One spray boom under a drone's motor carries two nozzles, and is split into two shells. This is the shell on the −y side. Datum: motor axis, x outward, z from the arm tube's axis, seam at y 0, mm.

- Stem, from z −22 down, fits a socket 19.4 by 22.4 inside at its roof, z −19.5, and 20.1 by 23.1 at its mouth, z −60, with an M4 bolt along y at x 0, z −48.
- Nozzles at x −122 and 165. Each has a hexagonal neck, 13 across flats, between flanges at z −194 and −207.3, and must neither turn nor drop. The tips hang to z −280.
- The front shell brings 2.9 mm thread-forming screws along y at (−92,−199) (−5,−179) (60,−189) (130,−199) (−2,−105). The screw of a hose tee at (−5,−164) bites in the front shell alone and ends 3 mm short of the seam.
- The crop may push a nozzle with 20 N.
- Nozzles must be replaceable.
- Chemicals, sun, wash water. Make 4,000 a year.

The split lets the nozzles be trapped and not screwed in. Each seat is half a hexagon, 13.3 mm across flats, so a neck can neither turn nor drop once the shells close, and it comes free when they part.

The shell is moulded in glass-filled nylon, parted on the seam, 11 mm deep with 2 mm walls. With its partner it makes a hollow beam 22 mm wide and about 17 mm high. A 20 N push up at the outer nozzle gives 20 × 0.15 = 3.0 N·m near the stem, and on about 670 mm³ that is 4.5 MPa in bending. Crop met in flight pushes along y at the tip, which is worse: at the socket's mouth it bends the stem with 20 × 0.22 = 4.4 N·m and twists it with 20 × 0.165 = 3.3 N·m. Even if the seam carried nothing and each half worked alone, that is 20 MPa in bending (on 2 × 111 mm³) and 33 MPa in shear, together 61 MPa; damp, the nylon breaks at about 100 MPa.

This half takes the threads. Six 7 mm bosses rise to the seam with 2.4 mm pilot holes that stop short of the outer wall, so the back stays closed. Five take the shells' screws; the sixth, at (−5,−164), only backs the tee's boss in the front shell, and its pilot hole stays empty. A thicker boss at z −48 lets the M4 bolt tighten without crushing the stem. The inboard arm is the shorter one, and the stem leans 5 mm inward.

The model, in build123d:

```python
"""Boom back."""

import math
from functools import cache
from build123d import *

CUT = Mode.SUBTRACT
PILOT = {2.9: 2.4, 4.2: 3.4}  # pilot holes for thread-forming screws
BOOM_PIN = -48
BOOM_NOZZLES, NOZZLE_TOP, NOZZLE_NECK, NOZZLE_PLAY, BOOM_END = (-122, 165), -194, 13, 0.3, 13
BOOM_HALF, BOOM_WALL, BOOM_DRAFT = 11, 2, 1.5
BOOM_FOOT = -5  # the stem leans inward
BOOM = [(-9.5, -22), (-9.5, -62), (BOOM_FOOT - 12.5, -166), (BOOM_FOOT - 18, -174), (-110, NOZZLE_TOP), (-134, NOZZLE_TOP), (-134, NOZZLE_TOP - BOOM_END), (-104, NOZZLE_TOP - BOOM_END),
        (-99, -209), (BOOM_FOOT, -189), (140, -209), (145, NOZZLE_TOP - BOOM_END), (177, NOZZLE_TOP - BOOM_END), (177, NOZZLE_TOP), (153, NOZZLE_TOP), (BOOM_FOOT + 18, -174), (BOOM_FOOT + 12.5, -166),
        (9.5, -62), (9.5, -22)]
BOOM_SCREWS = [(-92, -198.8), (BOOM_FOOT, -179), (60, -189.3), (130, -199.2), (-2, -105)]
BOOM_TEE = (BOOM_FOOT, -164)


def across(y):
    """The plane at y, drawn in (x, z); depths run toward -y."""
    return Plane.XZ.offset(-y)


def tan(angle):
    return math.tan(math.radians(angle))


def around(r, angle, centre=(0, 0)):
    return centre[0] + r * math.cos(math.radians(angle)), centre[1] + r * math.sin(math.radians(angle))


def hexagon(flats):
    return [around(flats / math.sqrt(3), 60 * k) for k in range(6)]


def inset(outline, by):
    """The outline with every side moved inward."""
    corners = [Vector(p) for p in outline]
    hand = math.copysign(1, sum(a.cross(b).Z for a, b in zip(corners, corners[1:] + corners[:1])))
    normals = [(b - a).normalized().rotate(Axis.Z, 90 * hand) for a, b in zip(corners, corners[1:] + corners[:1])]
    return [tuple(p + (m + n) * by / (1 + m.dot(n)))[:2] for p, m, n in zip(corners, normals[-1:] + normals, normals)]


def polygon(outline, r=0):
    with BuildSketch() as sketch:
        Polygon(*outline, align=None)
        if r:
            fillet(sketch.vertices(), r)
    return sketch.face()


def prism(outline, on, depth, draft=0, r=0):
    """An outline, or a sketch, extruded from a plane; draft narrows it as it goes."""
    sketch = polygon(outline, r) if isinstance(outline, list) else outline
    if depth < 0:
        sketch, on = sketch.mirror(Plane.XZ), Plane(on.origin, x_dir=on.x_dir, z_dir=-on.z_dir)
    with BuildPart() as feature:
        extrude(sketch if sketch.normal_at().Z > 0 else -sketch, abs(depth), taper=draft)
    return feature.part.moved(on.location)


def rod(at, way, d, length, draft=0):
    """A cylinder from a point along a direction; draft narrows it as it goes."""
    on = Plane(at, z_dir=way)
    return Solid.make_cone(d / 2, d / 2 - length * tan(draft), length, on) if draft else Solid.make_cylinder(d / 2, length, on)


def pad(outline, on, depth, draft=0, r=0, mode=Mode.ADD):
    add(prism(outline, on, depth, draft, r), mode=mode)


def peg(at, way, d, length, draft=0, mode=Mode.ADD):
    add(rod(at, way, d, length, draft), mode=mode)


def drill(holes):
    """Cuts holes, each given as (mouth, direction, diameter, depth) and, if wanted, a draft."""
    add([rod(*hole) for hole in holes], mode=CUT)


def nozzle_seats():
    return [prism(hexagon(NOZZLE_NECK + NOZZLE_PLAY), Plane((x, 0, NOZZLE_TOP + 2)), -BOOM_END - 4) for x in BOOM_NOZZLES]


def boom_shell(s):
    """The half of the boom toward s * y, with its nozzle seats and bosses."""
    with BuildPart() as half:
        pad(BOOM, across(0), -s * BOOM_HALF, BOOM_DRAFT, r=3)
        pad(inset(BOOM, BOOM_WALL), across(0), s * (BOOM_WALL - BOOM_HALF), BOOM_DRAFT, r=1.5, mode=CUT)
        add([rod((x, s * (BOOM_HALF - 1), z), (0, -s, 0), 9.4 if s > 0 else 7, BOOM_HALF - 1, 1) for x, z in (*BOOM_SCREWS, BOOM_TEE)])
        peg((0, s * (BOOM_HALF - 1), BOOM_PIN), (0, -s, 0), 10.4, BOOM_HALF - 1, 1)
        add(nozzle_seats(), mode=CUT)
        peg((0, s * BOOM_HALF, BOOM_PIN), (0, -s, 0), 4.3, BOOM_HALF, -0.5, CUT)
    return half.part


@cache
def make_boom_back():
    with BuildPart() as half:
        add(boom_shell(-1))
        drill(((x, 0, z), (0, -1, 0), PILOT[2.9], BOOM_HALF - BOOM_WALL, 0.5) for x, z in (*BOOM_SCREWS, BOOM_TEE))
    return half.part


result = make_boom_back()
```
